Job: close a small servo from below, and keep its motor and circuit board from moving down. Quantity 200,000 a year. Sizes are from the middle of the servo's underside, x toward the lead, z up.

The case above has a 29 × 14.5 outline and a seam at z 5.3, with a recess 0.5 high and 0.45 wide for a lip. Its four Ø3.1 screw posts end at z 5.8. At the lead a bridge 5 wide fills the recess down to the seam and presses on the grommet. Four 1.4 mm screws enter from below at x ±12.8, y ±5.55. Their heads are Ø2.7 × 1.16, bear at z 1.2 and must not stand below z 0.

The motor's end cap is at x −5.39, z 2.0, with a Ø5 × 0.8 boss in its middle and wire tags at y ±3.8. The board, 12.2 wide, has its underside at z 5.0. Under it, at x 6.8, is a foam pad 3.6 × 7 × 2, which wants 30% squeeze.

The lead's soft grommet leaves at the +x end, centred on z 4.0; its neck is 5.6 × 3.0 in a groove 1.1 wide. Expect dust and damp.

A shallow tray with everything standing up from its floor suits a simple two-part mould, so I mould it in PA6-GF30, with 0.9 walls at 2° of draft; the pad's ribs, the motor's posts and the board's ledges have 0.5°.

- A lip 0.5 high enters the case's recess with 0.06 of play and makes a stepped path against dust.
- Corner reliefs 1.2 deep hide the screw heads by 0.04. The floor steps up inside over each relief, so the screws still bear on full thickness.
- Two posts end 0.1 behind the motor's end cap. They stand either side of its boss and stay clear of the tags.
- Two ribs reach z 3.6 and squeeze the pad by 0.6, the 30% asked for. Four ledges end 0.1 under the board's edges as a back-up.
- The notch is 5.2 × 2.6, which is 0.4 less than the grommet's neck each way, so the neck seals by squeeze. Its mouth is flared so the grommet finds it.

The model, in build123d:

```python
"""Bottom cover."""

from typing import NamedTuple
from build123d import *

CASE_L, CASE_W, CASE_R = 29.0, 14.5, 0.8
LOWER_SEAM = 5.3
DRAFT = 0.5
TRAY_DRAFT = 2.0
TRAY_EDGE_R = 0.4
WALL = 0.9
RIB = 1.0
LIP_H, LIP_LAND, LIP_PLAY, LIP_LEAD_IN = 0.5, 0.45, 0.06, 0.15  # stepped dust lip at the seam, with a lead-in
LEAD_IN = 0.3
INSIDE_R = 0.3
OUTPUT_X = 7.8
RELIEF, RELIEF_DEPTH, RELIEF_R = 3.4, 1.2, 1.6
SCREW_X, SCREW_Y = 12.8, 5.55
SCREW_CLEAR_D = 1.6
SCREW_POST_D = 3.1


class Stage(NamedTuple):
    module: float
    pinion: int
    wheel: int
    z: float  # underside of the wheel
    face: float  # width of the wheel
    addendum: float  # of the pinion in modules, topped for a tip land
    thinning: float  # of the wheel's teeth in modules: most where the output feels it least

    @property
    def ratio(self):
        return self.wheel / self.pinion

    @property
    def centres(self):
        return self.module * (self.pinion + self.wheel) / 2 + CENTRE_PLAY

    @property
    def top(self):
        return self.z + self.face

    @property
    def wheel_r(self):
        return self.module * (self.wheel / 2 + ADDENDUM - SHIFT)


SHIFT = 0.4
ADDENDUM = 1.0
CENTRE_PLAY = 0.02
END_PLAY = 0.1
STAGE_1 = Stage(0.3, 8, 33, 18.0, 1.0, 0.9, 0.12)  # motor to gear 1
STAGE_4 = Stage(0.35, 10, 30, 24.4, 2.4, 0.95, 0.03)  # gear 3 to output
MIDDLE_X = OUTPUT_X - STAGE_4.centres
MOTOR_X = MIDDLE_X - STAGE_1.centres
DECK_UNDER = 17.0
MOTOR_L = 15.0
MOTOR_TAIL_D = 5.0
MOTOR_POST_X = 3.6
MOTOR_BACK_Z = DECK_UNDER - MOTOR_L
POT_RIB_PITCH = 3.6
BOARD_W = 12.2
BOARD_T = 0.8
BOARD_LEDGE = 0.6
LEDGE_X = (2.0, OUTPUT_X + POT_RIB_PITCH / 2)
PAD_W = 7.0
PAD_T = 2.0
PAD_R = 0.5
PAD_X = 6.8
PAD_SQUEEZE, PAD_RIB, PAD_RIB_PITCH = 0.6, 0.8, 2.0  # two ribs press it by 30%, and so hold the board on its seat
BOARD_TOP = LOWER_SEAM + LIP_H
BOARD_UNDER = BOARD_TOP - BOARD_T
NECK_W = 5.2
NECK_H = 2.6
NECK_R = 0.5
GROMMET_X = CASE_L / 2 - WALL / 2 - 0.05
BOTTOM = (Align.CENTER, Align.CENTER, Align.MIN)


def level(z):
    return Plane.XY.offset(z)


def screw_places():
    return [(i * SCREW_X, j * SCREW_Y) for i in (-1, 1) for j in (-1, 1)]


def case_outline(inset=0.0):
    with BuildSketch() as outline:
        RectangleRounded(CASE_L - 2 * inset, CASE_W - 2 * inset, max(CASE_R - inset, 0.3))
    return outline.sketch


def room_outline(inset):
    """The inside of the case, less the four screw posts."""
    with BuildSketch() as outline:
        Rectangle(CASE_L - 2 * inset, CASE_W - 2 * inset)
        with Locations(screw_places()):
            Circle(SCREW_POST_D / 2, mode=Mode.SUBTRACT)
    return outline.sketch


def room(inset, mouth, floor, degrees):
    """A drafted room from its mouth to its floor, with rounded inside corners."""
    way = 1 if floor > mouth else -1
    with BuildPart() as hollow:
        with BuildSketch(level(mouth)):
            add(room_outline(inset))
        extrude(amount=floor - mouth)
        draft(hollow.faces().sort_by(Axis.Z)[1:-1], level(mouth), way * degrees)
        fillet(hollow.faces().sort_by(Axis.Z)[::way][-1].edges(), INSIDE_R)
    return hollow.part


def bore_lead_in(x, y, z, diameter, size, way):
    """The cone that chamfers a bore's mouth at z; the bore runs on from there up (way 1) or down (-1)."""
    return Solid.make_cone(diameter / 2 + size, diameter / 2, size, Plane((x, y, z), z_dir=(0, 0, way)))


with BuildPart() as tray:
    with BuildSketch(level(LOWER_SEAM)):
        add(case_outline())
    extrude(amount=-LOWER_SEAM)
    draft(tray.faces().sort_by(Axis.Z)[1:-1], level(LOWER_SEAM), -TRAY_DRAFT)
    fillet(tray.edges().group_by(Axis.Z)[0], TRAY_EDGE_R)
    # lip and room
    with BuildSketch(level(LOWER_SEAM)):
        add(case_outline(LIP_LAND + LIP_PLAY))
    extrude(amount=LIP_H)
    chamfer(tray.edges().group_by(Axis.Z)[-1], LIP_LEAD_IN)
    add(room(WALL, BOARD_TOP, WALL, TRAY_DRAFT), mode=Mode.SUBTRACT)
    # corner reliefs for the screw heads, each under a step inside
    with BuildSketch(level(WALL)):
        with GridLocations(CASE_L, CASE_W, 2, 2):
            RectangleRounded(2 * (RELIEF + WALL), 2 * (RELIEF + WALL), RELIEF_R + WALL)
        add(case_outline(WALL / 2), mode=Mode.INTERSECT)
    extrude(amount=RELIEF_DEPTH)
    with BuildSketch():
        with GridLocations(CASE_L, CASE_W, 2, 2):
            RectangleRounded(2 * RELIEF, 2 * RELIEF, RELIEF_R)
    extrude(amount=RELIEF_DEPTH, mode=Mode.SUBTRACT)
    with Locations(screw_places()):
        Cylinder(SCREW_CLEAR_D / 2, BOARD_TOP, align=BOTTOM, mode=Mode.SUBTRACT)
    add([bore_lead_in(x, y, RELIEF_DEPTH, SCREW_CLEAR_D, LEAD_IN / 2, 1) for x, y in screw_places()], mode=Mode.SUBTRACT)
    # ledges that back the board, ribs that press its pad, and posts that back the motor
    inside, ledge = (CASE_W - WALL) / 2 - LIP_PLAY, BOARD_W / 2 - BOARD_LEDGE
    with BuildSketch(level(WALL)):
        with Locations([(x, 0) for x in LEDGE_X]), GridLocations(0, inside + ledge, 1, 2):
            Rectangle(RIB, inside - ledge)
    extrude(amount=BOARD_UNDER - END_PLAY - WALL, taper=DRAFT)
    with BuildSketch(level(WALL)):
        with Locations((PAD_X, 0)), GridLocations(PAD_RIB_PITCH, 0, 2, 1):
            SlotOverall(PAD_W - PAD_R, PAD_RIB, rotation=90)
    extrude(amount=BOARD_UNDER - PAD_T + PAD_SQUEEZE - WALL, taper=DRAFT)
    with BuildSketch(level(WALL)):
        with Locations((MOTOR_X, 0)), GridLocations(2 * MOTOR_POST_X, 0, 2, 1):
            SlotOverall(MOTOR_TAIL_D, PAD_RIB, rotation=90)
    extrude(amount=MOTOR_BACK_Z - END_PLAY - WALL, taper=DRAFT)
    # notch for the grommet, flared toward its mouth
    with BuildSketch(Plane.YZ.offset(GROMMET_X)):
        with Locations((0, LOWER_SEAM)):
            RectangleRounded(NECK_W, 2 * NECK_H, NECK_R)
        Polygon(*[(j * (NECK_W / 2 + flare), z) for j, flare, z in ((1, 0, LOWER_SEAM - LIP_H), (1, 2 * LEAD_IN, BOARD_TOP), (-1, 2 * LEAD_IN, BOARD_TOP), (-1, 0, LOWER_SEAM - LIP_H))], align=None)
    extrude(amount=WALL, both=True, mode=Mode.SUBTRACT)

result = tray.part
```
